Under the deck of a robot carriage hangs an overtravel switch, beside an oily drive rack. Design what holds it. Depths are below the deck's underside; distances across are from the switch's mounting face, outward on the switch's side.

1. Switch to EN 50041: body 40 mm wide, 42 mm deep and 74 mm high, with its bottom at 179 mm depth. Four M5 screws lie at ±15 mm along the travel, at 112 and 172 mm depth.
2. Its roller sits below the body, centred at 241 mm depth, and is pushed along the travel with up to 30 N.
3. The deck has two 11 mm holes at ±21 mm along the travel, 36 mm outward.
4. The rack's teeth run 34 mm behind the mounting face. A fixed plate passes underneath at 295 mm depth.
5. The switch's plunger needs a screen toward the rack.
6. 60 a year.

The roller's push runs along the travel, so the upright leaf is set parallel to it. The 30 N then acts across the leaf's 112 mm width and not across its thickness, and the switch point stays where it was set.

The piece is a single angle of S235, 6 mm thick, laser-cut and bent once. The leaf takes six of the 34 mm in front of the rack. It also gives the switch's M5 screws 6 mm of thread, so no nuts are needed on the rack side.

The leaf hangs 236 mm down, 57 mm past the switch's body, and so screens the plunger from the rack. It ends 59 mm above the fixed plate.

The foot is 62 mm long and turns outward over the switch, where its two 11 mm holes meet those of the deck. Tumbling breaks the edges before powder coating.

The part in build123d (millimetres):

```python
"""Switch hanger. z = 0 is the deck's underside, x runs along the travel, and y = 0 is the leaf's back: the switch's mounting face is at y = 6."""

import math
from collections import namedtuple
from functools import cache
from build123d import *

Bolts = namedtuple("Bolts", "size length grip spots head", defaults=["ISO4762"])
Drilled = namedtuple("Drilled", "at out d depth tap thread flat", defaults=[0, 0, False])


def grid(us, vs):
    return [(u, v) for u in us for v in vs]


PITCH = {3: 0.5, 4: 0.7, 5: 0.8, 6: 1, 8: 1.25, 10: 1.5, 12: 1.75, 16: 2, 20: 2.5, 24: 3}
TAP_DRILL = {3: 2.5, 4: 3.3, 5: 4.2, 6: 5, 8: 6.8, 10: 8.5, 12: 10.2, 16: 14, 20: 17.5, 24: 21}
CLEARANCE = {3: 3.4, 4: 4.5, 5: 5.5, 6: 6.6, 8: 9, 10: 11, 12: 13.5, 16: 17.5, 20: 22}  # ISO 273 medium
MOUNT_Z = 500
SKIM = 1  # depth of the milled seats in plate
DECK_Z, DECK_T = MOUNT_Z + SKIM, 30
BRACKET_T = 6
SWITCH_Z = 292
SWITCH_BODY = (42, 40, 74)
SWITCH_BOLTS = Bolts(5, 50, SWITCH_BODY[0], grid((-15, 15), (7, 67)))  # EN 50041
HANGER_W, HANGER_DROP, HANGER_FOOT = 112, 236, 62
HANGER_BOLTS = Bolts(10, 45, DECK_T, grid((-21, 21), (42,)))


def facing(way, x=0, y=0, z=0):
    """The plane through a point that looks that way; upright planes have v upward."""
    normal, across = {"+X": ((1, 0, 0), (0, 1, 0)), "-X": ((-1, 0, 0), (0, -1, 0)), "+Y": ((0, 1, 0), (-1, 0, 0)),
                      "-Y": ((0, -1, 0), (1, 0, 0)), "+Z": ((0, 0, 1), (1, 0, 0)), "-Z": ((0, 0, -1), (1, 0, 0))}[way]
    return Plane((x, y, z), across, normal)


TOP = facing("+Z")
SIDE = facing("+X")
FRONT = facing("-Y")
CUT = Mode.SUBTRACT


def outline(corners):
    """The closed wire through corners that are sharp, rounded or chamfered."""
    points, runs = [Vector(c[0], c[1]) for c in corners], []
    for k, (point, corner) in enumerate(zip(points, corners)):
        r = corner[2] if len(corner) > 2 else 0
        back, on = ((points[n % len(points)] - point).normalized() for n in (k - 1, k + 1))
        half = math.radians(back.get_angle(on)) / 2
        reach = r / math.tan(half) if r > 0 else -r
        crown = [point + (back + on).normalized() * (r / math.sin(half) - r)] if r > 0 else []
        runs.append([point + back * reach, *crown, point + on * reach])
    edges = []
    for run, following in zip(runs, runs[1:] + runs[:1]):
        for stretch in (run, [run[-1], following[0]]):
            if (stretch[0] - stretch[-1]).length > 1e-6:
                edges.append(Edge.make_three_point_arc(*stretch) if len(stretch) == 3 else Edge.make_line(*stretch))
    return Wire(edges)


def prism(corners, start, end, plane=TOP, mode=Mode.ADD):
    extrude(plane.offset(start) * Face(outline(corners)), end - start, plane.z_dir, mode=mode)


def half_section(profile):
    return outline([(d / 2, *rest) for d, *rest in profile])


def bend_radius(t):
    return t if t < 6 else 1.5 * t


def folded(line, t, start, end, plane=FRONT):
    """Sheet of thickness t on the left of a line, with a true bend at each of its corners."""
    points, near, far = [Vector(*p) for p in line], [], []
    for k, point in enumerate(points):
        a = (points[max(k, 1)] - points[max(k, 1) - 1]).normalized()
        b = (points[k + 1] - point).normalized() if k + 1 < len(points) else a
        turn, other = a.cross(b).Z, point + Vector(0, 0, 1).cross(a + b) * (t / (1 + a.dot(b)))
        near.append((point.X, point.Y, bend_radius(t) + t * (turn > 0) if turn else 0))
        far.append((other.X, other.Y, bend_radius(t) + t * (turn < 0) if turn else 0))
    prism(near + far[::-1], start, end, plane)


def holes(face, spots, d, depth, flat=False):
    return [Drilled(face.from_local_coords(spot), face.z_dir, d, depth, flat=flat) for spot in spots]


def taps(face, spots, size, thread, through=False):
    depth = thread + 1 if through else thread + math.ceil(3 * PITCH[size])
    return [Drilled(face.from_local_coords(spot), face.z_dir, TAP_DRILL[size], depth, size, thread) for spot in spots]


def tapped(bolts, face, through=0):
    """The holes under face that a set of screws goes into."""
    return taps(face, bolts.spots, bolts.size, through or math.ceil(bolts.length - bolts.grip + 1.5 * PITCH[bolts.size]), bool(through))


@cache
def drill_shape(d, depth, tap, thread, flat):
    point = 0 if flat else d / 2 / math.tan(math.radians(59))
    mouth = [(tap, 0), (tap, -thread), (d, -thread)] if tap else [(d, 0)]
    return Solid.revolve(Plane.XZ * Face(half_section([(0, 0), *mouth, (d, -depth), (0, -depth - point)])), 360, Axis.Z)


def drill(list_of_holes):
    if list_of_holes:
        add([Plane(hole.at, z_dir=hole.out) * drill_shape(*hole[2:]) for hole in list_of_holes], mode=CUT, clean=False)


HANGER_HOLES = holes(TOP, HANGER_BOLTS.spots, CLEARANCE[HANGER_BOLTS.size], BRACKET_T)
SWITCH_SEAT = facing("+Y", 0, BRACKET_T, SWITCH_Z - DECK_Z + DECK_T)
SWITCH_HANGER_HOLES = tapped(SWITCH_BOLTS, SWITCH_SEAT, BRACKET_T)
width = HANGER_W
drop = HANGER_DROP
list_of_holes = HANGER_HOLES + SWITCH_HANGER_HOLES

with BuildPart() as hanger:
    folded([(HANGER_FOOT, 0), (0, 0), (0, -drop)], BRACKET_T, -width / 2, width / 2, SIDE)
    drill(list_of_holes)

result = hanger.part
```
